Between a fixed ABS column and the ABS carousel that turns on it, this part is the only bearing. From the column's shoulder, a ring 23.5 mm across, a journal rises 40.7 mm; it is 15.5 mm across at the shoulder, with a 0.5 mm root radius, and narrows 0.5° a side. The carousel's hub rests 1.5 mm above the shoulder, is 22.3 mm across there, and has an 18.3 mm bore with the same taper, 38.5 mm long. Up to 8.5 N presses down, and three pipettes on one side weigh 3.9 N and tilt the 0.7 N carousel with 157 N mm. Turning it must take no more than 1 N at a radius of 67 mm. It runs dry, is slid off for cleaning and meets water, ethanol and bleach. Production is 20,000 a year.

High-density polyethylene runs dry on ABS with low friction and takes the place of ABS on ABS, which would wear. Acetal is stiffer and slides as well, but bleach attacks it, and a splash that seeps under the hub isn't seen in time to be rinsed off. Polyethylene withstands bleach, which is sold in bottles made of it, and ethanol and water too. It is softer, but 8.5 N on the hub's end face, about 128 mm², presses on it with less than 0.1 MPa. The tilt sets the length: over 38 mm it loads each end with 157/38 = 4.1 N. With a friction of 0.3 the torque is about 33 N mm, or 0.5 N at the rim. A 10 mm sleeve would need about 1.3 N.

The sleeve's wall is 1.2 mm, which leaves 0.2 mm of play on the diameter at both faces, so it floats and can turn on either. Polyethylene's shrinkage varies more than acetal's, but a spread of 0.5% moves an 18.1 mm diameter by only 0.09 mm, less than half the play. It tapers with its neighbours, which also frees it from the mould's core.

A 1.5 mm flange, 24.5 mm across, carries the hub and covers the whole shoulder. A 0.5 mm chamfer at the bore's lower end clears the journal's root radius. The moulding is gated on the flange's rim, away from the running faces.

The part in FreeCAD (millimetres):

```python
"""Bush. Tapered like the journal; its flange carries the hub."""

import math

import FreeCAD as App
import Part
from FreeCAD import Vector

DRAFT = 1.5  # walls that have no slope of their own
FINE_DRAFT = 0.5  # ribs, bosses, journal and bores
JOURNAL_D = 15.5
LEAD_IN = 0.5
FLANGE_D, FLANGE_T, BUSH_L, BUSH_WALL, BUSH_PLAY = 24.5, 1.5, 38, 1.2, 0.2
BUSH_BORE = JOURNAL_D + BUSH_PLAY


def lean(height, angle=DRAFT):
    """How far a drafted face moves sideways over a height."""
    return height * math.tan(math.radians(angle))


def toward(start, end, distance):
    """The point at a distance from start on the line to end."""
    return start + (end - start).normalize() * distance


bore, outside, taper = BUSH_BORE / 2, BUSH_BORE / 2 + BUSH_WALL, lean(BUSH_L, FINE_DRAFT)
bore_bottom = Vector(bore, 0, 0)
bore_top = Vector(bore - taper, 0, BUSH_L)
outside_bottom = Vector(outside, 0, FLANGE_T)
outside_top = Vector(outside - taper, 0, BUSH_L)
flange_bottom = Vector(FLANGE_D / 2, 0, 0)

section = Part.makePolygon([
    toward(bore_bottom, flange_bottom, LEAD_IN),
    flange_bottom,
    Vector(FLANGE_D / 2, 0, FLANGE_T),
    outside_bottom,
    toward(outside_top, outside_bottom, LEAD_IN),
    toward(outside_top, bore_top, LEAD_IN),
    bore_top,
    toward(bore_bottom, bore_top, LEAD_IN),
    toward(bore_bottom, flange_bottom, LEAD_IN),
])
bush = Part.Face(section).revolve(Vector(0, 0, 0), Vector(0, 0, 1), 360)

result = bush
Part.show(result)
```
